Under a Scotch yoke that drives a helium expander, a short rod keeps the yoke upright by sliding in a lower guide. Measured down from the yoke's lower face at mid-stroke, the guide, a PTFE-lined bush of 10 mm bore, lies between 13.5 and 25.5 mm, and a closed cap ends the space at 50.5 mm. The yoke moves 12.5 mm up and down from there, at 72 rpm for 16,000 hours without oil. Its face has a 7 mm pilot bore, 3 mm deep, followed by an M5 x 0.5 thread that ends 9 mm from the face, and the rod can be put in and tightened only from below, through the bush. The side force at the bush is 25 N. One per machine makes 300 a year.

Two limits fix the length. With the yoke at the bottom, the cap's floor is 38 mm from its face; with the yoke at the top, the bush's far end is 38 mm away too. At 37 mm the rod stays 1 mm off the floor and still fills 9.3 mm of the 12 mm bush at full diameter.

The only place for a tool is the free end, so it has a screwdriver slot, 1.5 mm wide and 1.5 mm deep. The end enters the bush on every stroke, and a slot's edges would scrape the soft lining. A 1.7 mm chamfer, deeper than the slot, keeps them away from it.

At the yoke, a 6.98 mm pilot centres the rod, and the thread draws home the shoulder, which sets the rod's direction. The pilot alone couldn't: 0.02 mm of play over its 2.2 mm of full diameter would let the free end swing 0.3 mm. This matters because a tilted rod would bind against the guide above the yoke.

42CrMo4 is turned and slotted soft, then induction-hardened on the running length and ground to 9.96 mm in line with the pilot and square to the shoulder. Bending is slight: 25 N x 32 mm / 97 mm³ = 8 MPa. The 4.3 mm neck between pilot and thread is spared only while the shoulder is tight; alone it would bear, 3.6 mm beyond the shoulder, 25 N x 35.6 mm / 7.8 mm³ = 114 MPa, so the thread is secured with thread locker.

CAD program (OpenSCAD, mm):

```openscad
// Tail rod, drawn upside down: z = 0 is the shoulder, which meets the yoke's
// lower face, and +z points down to the free end.

$fn = 96;

RUN = 0.04;  // play of running fits
ROD_D = 10;
ROD_PILOT = 7;
ROD_PILOT_L = 2.5;
ROD_NECK = 4.3;
ROD_NECK_L = 1.1;
ROD_STUD = 8;
ROD_STUD_D = 5;
ROD_EASE = 0.3;  // chamfer of the stud and the pilot
TAIL_ROD_L = 37;
TAIL_SLOT = 1.5;

module rod(length, lead) {
    r = (ROD_D - RUN) / 2;
    pilot_r = (ROD_PILOT - RUN / 2) / 2;
    neck_r = ROD_NECK / 2;
    stud_r = ROD_STUD_D / 2;
    stud_top = -ROD_PILOT_L - ROD_NECK_L;

    rotate_extrude()
        polygon([
            [0, -ROD_STUD],
            [stud_r - ROD_EASE, -ROD_STUD],
            [stud_r, -ROD_STUD + ROD_EASE],
            [stud_r, stud_top],
            [neck_r, stud_top],
            [neck_r, -ROD_PILOT_L],
            [pilot_r - ROD_EASE, -ROD_PILOT_L],
            [pilot_r, -ROD_PILOT_L + ROD_EASE],
            [pilot_r, 0],
            [r, 0],
            [r, length - lead],
            [r - lead, length],
            [0, length]
        ]);
}

difference() {
    rod(TAIL_ROD_L, TAIL_SLOT + 0.2);

    // the screwdriver slot stays within the chamfer, off the bush's lining
    translate([0, 0, TAIL_ROD_L])
        cube([ROD_D, TAIL_SLOT, 2 * TAIL_SLOT], center = true);
}
```
